- Reduction gear for a vacuum's side brush. The same piece serves as first and second stage, each slowing by 44:12.
- Turns on a fixed 2 mm steel pin. Datum: z 0 on the pin; free room z −3.3 to 2.7.
- Driver: 12 teeth, profile shift +0.3, 14 mm away, z −0.2 to 3.3 in the first stage and −0.2 to 3 in the second.
- Driven wheel: 44 teeth, shift −0.3, 14 mm away, z −3 to −0.5 in the first stage and −3.2 to −0.5 in the second.
- All teeth module 0.5, 20°.
- Up to 2,150 rpm. The second stage passes on 3.5 N at the teeth, and 12.5 N when hair jams the brush.
- Greased, inside a closed case.
- Four in each robot, 800,000 a year.

To serve both stages, the gear has to mesh with copies of itself. It therefore has a 44-tooth wheel with a shift of −0.3 and, in one piece with it, a 12-tooth pinion with +0.3. At 800,000 a year, one mould instead of two pays.

The wheel is 2.5 mm wide, z 0 to 2.5, inside the driver's width. The pinion runs from z −3.2 to 0 and spans the driven wheel. That leaves 0.1 mm below and 0.2 mm above.

I choose acetal for low friction on the steel pin. Against its own kind it rubs and wears more than against steel or nylon, but the mesh between two of these gears is greased and carries only 3.5 × 12/44 = 1 N, or 3.4 N in a jam. In a jam, 12.5 N on a pinion tooth, loaded over 2.7 mm, gives about 31 MPa.

The bore is 2.15 mm, a running fit. The wheel is thin enough to mould solid, without a web. The mould parts at the face between the two rows of teeth.

The part in build123d (millimetres):

```python
"""Brush gear."""

from math import acos, cos, degrees, pi, radians, sin, tan
from build123d import *

DRAFT = 1
PINION = (0.5, 12, 0.3)
FIRST_WHEEL = (0.5, 44, -0.3)
BACKLASH = 0.15
PIN_D = 2


def polar(r, angle, at=(0, 0)):
    return at[0] + r * cos(radians(angle)), at[1] + r * sin(radians(angle))


def discs(d, points=((0, 0),)):
    with BuildSketch() as s:
        with Locations(*points):
            Circle(d / 2)
    return s.sketch


def rings(outer, inner, points=((0, 0),)):
    return discs(outer, points) - discs(inner, points)


def teeth(module, count, shift):
    """Involute spur teeth of 20 degrees; one tooth points along +x."""
    pitch, pressure = module * count / 2, radians(20)
    base, tip, root = pitch * cos(pressure), pitch + module * (1 + shift), pitch - module * (1.25 - shift)
    roll = lambda a: tan(a) - a
    half = lambda r: degrees((pi / 2 + 2 * shift * tan(pressure) - BACKLASH / 2) / count + roll(pressure) - roll(acos(min(base / r, 1))))
    flank, edges = (root, (root + tip) / 2, tip), []
    for k in range(count):
        a, step = 360 * k / count, 360 / count
        rise, fall = ([polar(r, a + way * half(r)) for r in flank] for way in (-1, 1))
        edges += [Edge.make_three_point_arc(*rise), Edge.make_line(rise[2], fall[2]), Edge.make_three_point_arc(*fall[::-1]),
                  Edge.make_line(fall[0], polar(root, a + step - half(root)))]
    return Sketch([Face(Wire(edges))])


def prism(sketch, z0, z1, draft=DRAFT, on=Plane.XY):
    """The sketch drawn from z0 to z1, narrowing by the draft."""
    start, way, out = on.offset(z0), on.z_dir * (z1 - z0), []
    for face in sketch.faces():
        solid = Solid.extrude(start * face, way)
        sides = [f for f in solid.faces() if abs(f.normal_at().dot(on.z_dir)) < 0.5]
        out.append(solid.draft(sides, Plane(start.origin, z_dir=way), draft) if draft else solid)
    return Part(out)


def draw(sketch, z0, z1, draft=DRAFT, on=Plane.XY):
    add(prism(sketch, z0, z1, draft, on))


def sink(sketch, z0, z1, draft=DRAFT, on=Plane.XY):
    add(prism(sketch, z0, z1, draft, on), mode=Mode.SUBTRACT)


def bore(d, points, z0, z1, on=Plane.XY):
    sink(discs(d, points), z0, z1, 0, on)


def gear_wheel(gear, z0, z1, hub=0, web=2):
    """A row of teeth, thinned to a web between its rim and hub."""
    draw(teeth(*gear), z0, z1, 0)
    if hub:
        for face, way in ((z0, 1), (z1, -1)):
            sink(rings(gear[0] * (gear[1] - 3) - 3.4, hub), face, face + way * (z1 - z0 - web) / 2, 5)


with BuildPart() as p:
    gear_wheel(FIRST_WHEEL, 0, 2.5)
    gear_wheel(PINION, -3.2, 0)
    bore(PIN_D + 0.15, [(0, 0)], -3.2, 2.5)

result = p.part
```
